A robotic mower's electronics sit in a plastic box of two halves. This part seals the joint between them.

- The lower half has a groove 3.5 mm deep, 4.4 mm wide at its floor and 4.5 at its mouth. The upper half closes it with a flat face.
- The groove runs from 2.0 to 6.4 mm inside an outline with these corners (x, y, radius): (357, ±70, 14), (335, ±93, 14), (232, ±95, 30), (205, ±102, 30), (110, ±104, 30), (32, ±149, 16), (-26, ±149, 16), (-84, ±104, 16).
- Eighteen screws outside the groove pull the halves together until they touch. They stand up to 104 mm apart, in plastic that bends easily.
- It must keep out rain and a hose (IP55) at 0 to 50 °C, and survive opening for repair.
- 30,000 a year.

Plastic flanges with screws up to 104 mm apart can't press hard on a seal, so it has to be soft. I use closed-cell foam. It is moulded as an endless ring in the groove's own shape, so there is no butt joint to leak and no corner to stretch round.

The section is 3.8 mm wide at the foot and 5.2 mm high. Closing the box squeezes it to 3.5 mm, which is a third. Its area is about 18.8 mm² and the groove's only 15.6 mm², so solid rubber would hold the halves apart; foam gives up the volume.

The foot leaves 0.3 mm to each wall, so the ring drops in by hand. The sides lean in 2° to a 3.4 mm crown, which lets the ring out of the mould.

CAD program (FreeCAD, mm):

```python
"""Rim gasket. Drawn free; groove and upper chassis squeeze it by a third."""

import math
import FreeCAD as App
import Part
from FreeCAD import Vector

WALL = 3
FLANGE_Z = 137.5
RIM_Z = 144
RIM = [(357, 70, 14), (335, 93, 14), (232, 95, 30), (205, 102, 30), (110, 104, 30), (32, 149, 16), (-26, 149, 16), (-84, 104, 16)]  # x, y, radius
GROOVE = (2, 6.4)  # the gasket's groove, measured in from the rim
GASKET_SQUEEZE = 1.7  # of the rim's foam gasket


def both_sides(half):
    """A half outline (x, y, ...) and its mirror image, as one run of points."""
    other = [(p[0], -p[1], *p[2:]) for p in reversed(half) if p[1]]
    return other + list(half)


def inset_polygon(corners, inset):
    """Corners (u, v, radius) of a polygon, moved inward; outer radii shrink and inner ones grow."""
    points = [Vector(c[0], c[1], 0) for c in corners]
    turn = math.copysign(1, sum(a.cross(b).z for a, b in zip(points, points[1:] + points[:1])))
    moved = []
    for a, b, c, corner in zip(points[-1:] + points[:-1], points, points[1:] + points[:1], corners):
        into, out = (b - a).normalize(), (c - b).normalize()
        n1, n2 = Vector(-into.y, into.x, 0) * turn, Vector(-out.y, out.x, 0) * turn
        spot = b + (n1 + n2) * (inset / (1 + n1.dot(n2)))
        radius = max(corner[2] - math.copysign(1, into.cross(out).z * turn) * inset, 0.3)
        moved.append((spot.x, spot.y, radius))
    return moved


def outline(corners, inset, z):
    """The closed polygon through corners (u, v, radius), rounded, at height z."""
    corners = inset_polygon(corners, inset)
    points, ends = [Vector(c[0], c[1], z) for c in corners], []
    for a, b, c, corner in zip(points[-1:] + points[:-1], points, points[1:] + points[:1], corners):
        back, ahead = (a - b).normalize(), (c - b).normalize()
        half = back.getAngle(ahead) / 2
        reach = corner[2] / math.tan(half)
        ends.append((b + back * reach, b + (back + ahead).normalize() * (corner[2] / math.sin(half) - corner[2]), b + ahead * reach))
    edges = []
    for arc, following in zip(ends, ends[1:] + ends[:1]):
        edges.append(Part.Arc(*arc).toShape())
        edges.append(Part.LineSegment(arc[2], following[0]).toShape())
    return Part.Wire(edges)


def drafted(corners, root, tip, draft=1.0, inset=0.0):
    """An outline extruded from the level root to the level tip, narrowing by the draft angle."""
    taper = abs(tip - root) * math.tan(math.radians(draft))
    return Part.makeLoft([outline(corners, inset, root), outline(corners, inset + taper, tip)], True, True)


rim, middle = both_sides(RIM), sum(GROOVE) / 2
gasket = drafted(rim, FLANGE_Z + WALL, RIM_Z + GASKET_SQUEEZE, 2, middle - 1.9)
gasket = gasket.cut(drafted(rim, FLANGE_Z + WALL, RIM_Z + GASKET_SQUEEZE, -2, middle + 1.9))

result = gasket
Part.show(result)
```
